- Latches a rotor cover to a stud and frees it when pressed toward −x. Datum: stud axis, z from the cover's floor; mm.
- Stud: 5 across, neck 3.5 across from z −0.3 to 2.35, tapered tip from z 8.5 to 11.5. Pushing the cover down must open the latch by itself.
- Knob around it: cavity radius 12.95 and 8.7 high, outside radius 14.75. Window at +x: 10.4 wide at its foot, 7.8 high. Guides 9.3 apart, from x −8 to 5; stop for the rear end at x −7.
- Spring: 4 across, axis z 2.1, from a seat at x −12.3; free length 10, 0.96 N/mm.
- Must stay in the knob when the cover is off.
- Must hold at 14,500 rpm; wiped with ethanol.
- Needed: 3,000 a year.

The latch slides on steel and plastic without grease, which points to acetal, injection-moulded with a flat parting under the plate.

A 2 mm plate lies at the neck's height. Its slot, 7.3 × 5.6 mm, has one end resting against the neck, 0.75 mm under the stud's shoulder. Pressing 1.5 mm moves that end clear of the stud, with at least 0.3 mm to spare all round; the tapered tip does the same when the cover is pushed on.

The rear ends at x −5.5, so the spring pushes with 3.1 N at rest and 4.5 N when pressed. The head stands 2.2 mm out of the knob and still 0.7 mm when pressed. Two ears, 12 mm across in all, cannot pass the window.

The head's weight lies on the +x side. At full speed the 0.9 g piece pulls outward with about 15 N, which presses the latch further into the neck. The price is some imbalance.

CAD program (OpenSCAD, mm):

```openscad
// Cover button. A slotted plate that the spring presses into the neck of the nut's stud; spinning presses it harder.
// The stud's axis is z; the cover's floor, z = 0 in the brief, lies here at z = 119.

$fn = 96;

DRAFT = 1;
STUD_D = 5;
CATCH_D = 3.5;
KNOB_Z = 119;
KNOB_D = 29.5;
KNOB_H = 10.5;
KNOB_T = 1.8;
BUTTON_W = 9;
BUTTON_OUT = 17;
BUTTON_BACK = -5.5;
BUTTON_TRAVEL = 1.5;
CATCH_T = 2;
KNOB_ROOM = [KNOB_D / 2 - KNOB_T, KNOB_H - KNOB_T];
BUTTON_H = 7.5;
eps = 0.01;

module rounded_rectangle(length, width, r) {
    offset(r = r)
        square([length - 2 * r, width - 2 * r], center = true);
}

// slot along x that starts at x = 0
module slot(length, width) {
    hull()
        for (x = [width / 2, length - width / 2])
            translate([x, 0])
                circle(d = width);
}

module plate() {
    linear_extrude(CATCH_T)
        difference() {
            union() {
                translate([(BUTTON_OUT + BUTTON_BACK) / 2, 0])
                    rounded_rectangle(BUTTON_OUT - BUTTON_BACK, BUTTON_W, 0.8);
                translate([KNOB_ROOM[0] - 3, 0])
                    square([2.4, BUTTON_W + 3], center = true);  // ears that keep it in the knob when the cover is off
            }
            translate([-CATCH_D / 2, 0])
                slot(STUD_D + BUTTON_TRAVEL + 0.8, STUD_D + 0.6);
        }
}

// upright with rounded corners, drafted on all sides
module upright(thick, height, r = 0.79) {
    hull()
        for (x = [-1, 1], y = [-1, 1])
            translate([x * (thick / 2 - r), y * (BUTTON_W / 2 - r), 0])
                cylinder(h = height, r1 = r, r2 = r - height * tan(DRAFT));
}

translate([0, 0, KNOB_Z + 0.1]) {
    plate();
    for (p = [[BUTTON_BACK + 0.8, 1.6, KNOB_ROOM[1] - 0.2], [BUTTON_OUT - 1.9, 3.8, BUTTON_H]])
        translate([p[0], 0, CATCH_T - eps])
            upright(p[1], p[2] - CATCH_T - 0.1 + eps);
}
```
